Spray booms on a drone come off for every van journey. Each lies in a half-round seat on a post, and this part holds it down. Heights are from the boom's axis.

1. The boom is a 16 mm aluminium tube with a thin 0.8 mm wall. It carries liquid and may not be drilled or dented.
2. The post's top face is 34 mm across the boom and 16 mm along it, and lies 0.5 mm below the axis. It has two M4 threads, 25 mm apart across the boom and 10 mm deep.
3. The boom must not slip under 40 N along its axis.
4. Pesticide and water reach it daily.

We need 400 a year.

Slip has to be stopped by grip alone, and a thin tube wants that grip spread. So the cap is a solid half clamp with a 16 mm bore, as long as the post. At a friction of 0.15 on two sides, 40 N needs only 133 N of squeeze, which two M4 screws give easily.

Its lower face stops 0.5 mm above the axis. With the post's own 0.5 mm that leaves a 1 mm gap, so the screws press on the boom before the halves can meet.

The cap's top lies 12 mm above the axis, which puts 4 mm of metal over the boom. Both screws pass through 4.5 mm holes. It is milled from 6061-T6 as one outline of constant thickness, with 1 mm chamfers on the upper corners, and anodised against the spray.

The part in FreeCAD (millimetres):

```python
"""Boom cap."""

import math

import FreeCAD as App
import Part
from FreeCAD import Vector

M4_CLEAR = 4.5
CLAMP_SPLIT = 1
BOOM_D = 16
POST_T = 16
POST_W = 34
POST_SCREWS = 25
BOOM_CAP_H = 12


def half_clamp(width, height, bore, edge):
    """Half of a split clamp, seen along its tube, with the far corners chamfered."""
    y = width / 2
    z = CLAMP_SPLIT / 2
    r = bore / 2
    bore_y = math.sqrt(r**2 - z**2)
    outside = Part.makePolygon([
        Vector(0, bore_y, z),
        Vector(0, y, z),
        Vector(0, y, height - edge),
        Vector(0, y - edge, height),
        Vector(0, -y + edge, height),
        Vector(0, -y, height - edge),
        Vector(0, -y, z),
        Vector(0, -bore_y, z),
    ])
    arc = Part.Arc(Vector(0, -bore_y, z), Vector(0, 0, r), Vector(0, bore_y, z))
    return Part.Face(Part.Wire(outside.Edges + [arc.toShape()]))


def boom_cap_outline():
    return half_clamp(POST_W, BOOM_CAP_H, BOOM_D, 1)


cap = boom_cap_outline().translated(Vector(-POST_T / 2, 0, 0)).extrude(Vector(POST_T, 0, 0))
for y in (-POST_SCREWS / 2, POST_SCREWS / 2):
    cap = cap.cut(Part.makeCylinder(M4_CLEAR / 2, BOOM_CAP_H + 2, Vector(0, y, -1)))

result = cap
Part.show(result)
```
